On one fixed upright spindle of 40 mm, a camera arm turns below and a monitor's collar above, and neither may drag the other round. Between their bearing flanges, both 52 mm across, 12.2 mm is free for a part that stands still; the spindle has a 4.1 mm radial hole at mid-height of that gap, facing the rear. The same part must end the monitor's swing: an arc groove 7 mm wide and 5 mm deep runs in the collar's underside, 30.5 mm from the axis and 2 mm above the gap, with its middle at the front. A 150 N pull at the monitor's edge, square to the screen, brings about 1.3 kN onto that stop. Both neighbours are 72 mm across, and 150 carts are built a year.

I need a plain ring that is keyed to the spindle and carries a stop. It is turned from aluminium bar, 72 mm outside to run flush with its neighbours, and 12 mm thick, which leaves 0.2 mm of play between the flanges. An M6 thread goes right through the 16 mm wall at mid-height, so that a screw with a 4 mm dog can reach into the spindle's hole. Opposite it is a seat for a 6 mm hardened pin, reamed 0.02 mm under size and 6 mm deep. A pin 12 mm long then stands 6 mm proud and enters the groove by 4. At 30.5 mm from the axis it clears the 52 mm flange by 1.5 mm.

The model, in build123d:

```python
"""Stop ring. Stands still between the shoulder hub and the monitor collar, so that neither drags the other; its screw's dog keys it to the spindle."""

import math
from collections import namedtuple
from build123d import *

Z = (0, 0, 1)
NZ = (0, 0, -1)
ON_BASE = (Align.CENTER, Align.CENTER, Align.MIN)
PITCH = {3: 0.5, 4: 0.7, 6: 1, 8: 1.25, 10: 1.5, 12: 1.75}
TAP_DRILL = {3: 2.5, 4: 3.3, 6: 5, 8: 6.8, 10: 8.5, 12: 10.2}
LEAD_IN = 0.5
PIN_FIT = 0.02


def polar(radius, degrees):
    return radius * math.cos(math.radians(degrees)), radius * math.sin(math.radians(degrees))


Bush = namedtuple("Bush", "bore outside length flange flange_t")
BUSH_40 = Bush(40, 44, 20, 52, 2)
STOP_D = 6
STOP_SEAT = 6
SHOULDER_R = 36
SHOULDER_STOP_R = 30.5
RING_T = 12
Bore = namedtuple("Bore", "at along d depth through tap thread ream", defaults=(True, 0, 0, False))


def reamed(at, along, d, depth, through=True):
    return Bore(at, along, d, depth, through, ream=True)


def dowel_seat(at, along, d, depth, through=True):
    """Cut with an undersize dowel reamer."""
    return reamed(at, along, d - PIN_FIT, depth, through)


def tapped(at, along, size, thread, wall=0):
    """A thread in a blind hole, or in a hole that goes through a wall."""
    return Bore(at, along, TAP_DRILL[size], wall or thread + 3 * PITCH[size], bool(wall), size, thread)


def drill(bores):
    for d, depth in sorted({(b.d, b.depth) for b in bores} | {(b.tap, b.thread) for b in bores if b.tap}):
        with Locations([seat(b.at, b.along) for b in bores if (d, depth) in ((b.d, b.depth), (b.tap, b.thread))]):
            Cylinder(d / 2, depth, align=ON_BASE, mode=Mode.SUBTRACT)


def seat(at, out=Z):
    return Location(Plane(at, z_dir=out))


def turned(profile, bores=()):
    """A round piece about z, from the corners (radius, z) of its half section."""
    with BuildPart() as part:
        with BuildSketch(Plane.XZ):
            Polygon(*profile, align=None)
        revolve(axis=Axis.Z)
        drill(bores)
    return part.part


def radial(radius, degrees, z):
    """The place and the inward direction of a hole in a round wall."""
    return (*polar(radius, degrees), z), (*polar(-1, degrees), 0)


RING_BORES = [tapped(*radial(SHOULDER_R, 90, RING_T / 2), 6, 17, 17), dowel_seat((0, -SHOULDER_STOP_R, RING_T), NZ, STOP_D, STOP_SEAT, False)]

r, bore, c = SHOULDER_R, BUSH_40.bore / 2, LEAD_IN

result = turned([(bore, c), (bore + c, 0), (r - c, 0), (r, c), (r, RING_T - c), (r - c, RING_T), (bore, RING_T)], RING_BORES)
```
